We need the top plate of a small balancing robot. People read a display through it, set a 0.3 kg load on it and sometimes lean on it with 100 N. A backward fall pushes its rear edge with 150 N.

From the plate's centre, with +x right and +y rear:
- M3 posts at x = ±57.5, y = ±29 carry it.
- A radio module stands up through its plane at x = -54.9 to -51.9, y = 8 to 24, and plugs in from the left.
- A battery plug at x = 42 to 50, y = -15.2 to -0.8 is pulled upward by hand; its lead loops over to x = 62.
- A four-pin header at x = 20.7 to 30.9, y = 25 to 27.5 ends 6 mm below the plate and takes a lead from above.
- An ultrasonic module at the front ends 0.5 mm below the plate, and the display 2.5 mm below.

The load should be easy to strap down. Yearly need: 2,000.

Reading the display calls for a clear plate: 6 mm acrylic, laser-cut with its film on, 121 x 64 mm.

Three notches open to the edges. The left one lets the radio slide in sideways. The right one clears the battery plug by 3 to 6 mm and leaves at least 8 mm on either side of its looped lead for fingertips; it is the deepest cut, and its corners are rounded to 4 mm. The rear one admits the header's lead. Two 24 x 3 mm slots near the long edges take a strap over the load, and two 7 x 3 mm slots take ties.

As a beam 115 mm long, the plate sags less than 0.1 mm under 3 N and clears the ultrasonic module. Under 100 N the stress at mid-span, where 58 mm of width remains, is 2,875 / 348 = 8 MPa, about an eighth of acrylic's strength. The lean sets the thickness: a 3 mm plate would sag 7 mm and come down on the ultrasonic module, as the gap of 0.5 mm is 6.5 mm too small for it. At 6 mm the sag is 7 / 8 = 0.9 mm, still more than that gap, so the plate stands on 2 mm spacers, which widen the gap to 2.5 mm. The frame's designer is asked for these four spacers, 6 mm across, and for M3 x 12 screws, which reach 4 mm into the posts. The fall load on the edge needs a drop test.

CAD program (OpenSCAD, mm):

```openscad
// Cover.

$fn = 96;

SIDES = [-1, 1];  // left, right
DECK_L = 121;
DECK_W = 64;
DECK_T = 6;  // 6 thick, on 2 mm spacers, so that a leaning hand can't press it onto the ultrasonic module
DECK_R = 3;
DECK_HOLE = 3.2;
POST_X = 115;  // between the corner posts
POST_Y = 58;
STRAP_SLOT_L = 24;
STRAP_SLOT_W = 3;
STRAP_SLOTS_Y = 54;
TIE_SLOT_L = 7;
TIE_SLOTS_X = 47;
NOTCH_R = 1.5;
PLUG_NOTCH_R = 4;
COVER_NOTCHES = [
    [-66, 6, -47, 25, NOTCH_R],
    [39, -19, 66, 5, PLUG_NOTCH_R],
    [20, 24, 37, 38, NOTCH_R]
];
eps = 0.01;


module rounded_rectangle(length, width, r) {
    offset(r = r)
        square([length - 2 * r, width - 2 * r], center = true);
}

module slot(length, width) {
    hull()
        for (x = SIDES)
            translate([x * (length - width) / 2, 0])
                circle(d = width);
}

// The plate's outline with the post holes and two strap slots.
module deck_outline() {
    difference() {
        rounded_rectangle(DECK_L, DECK_W, DECK_R);
        for (x = SIDES, y = SIDES)
            translate([x * POST_X / 2, y * POST_Y / 2])
                circle(d = DECK_HOLE);
        for (y = SIDES)
            translate([0, y * STRAP_SLOTS_Y / 2])
                slot(STRAP_SLOT_L, STRAP_SLOT_W);
    }
}

module cover() {
    difference() {
        linear_extrude(DECK_T)
            deck_outline();
        translate([0, 0, -eps])
            linear_extrude(DECK_T + 2 * eps) {
                for (n = COVER_NOTCHES)
                    translate([(n[0] + n[2]) / 2, (n[1] + n[3]) / 2])
                        rounded_rectangle(n[2] - n[0], n[3] - n[1], n[4]);
                for (x = SIDES)
                    translate([x * TIE_SLOTS_X / 2, 0])
                        slot(TIE_SLOT_L, STRAP_SLOT_W);
            }
    }
}

cover();
```
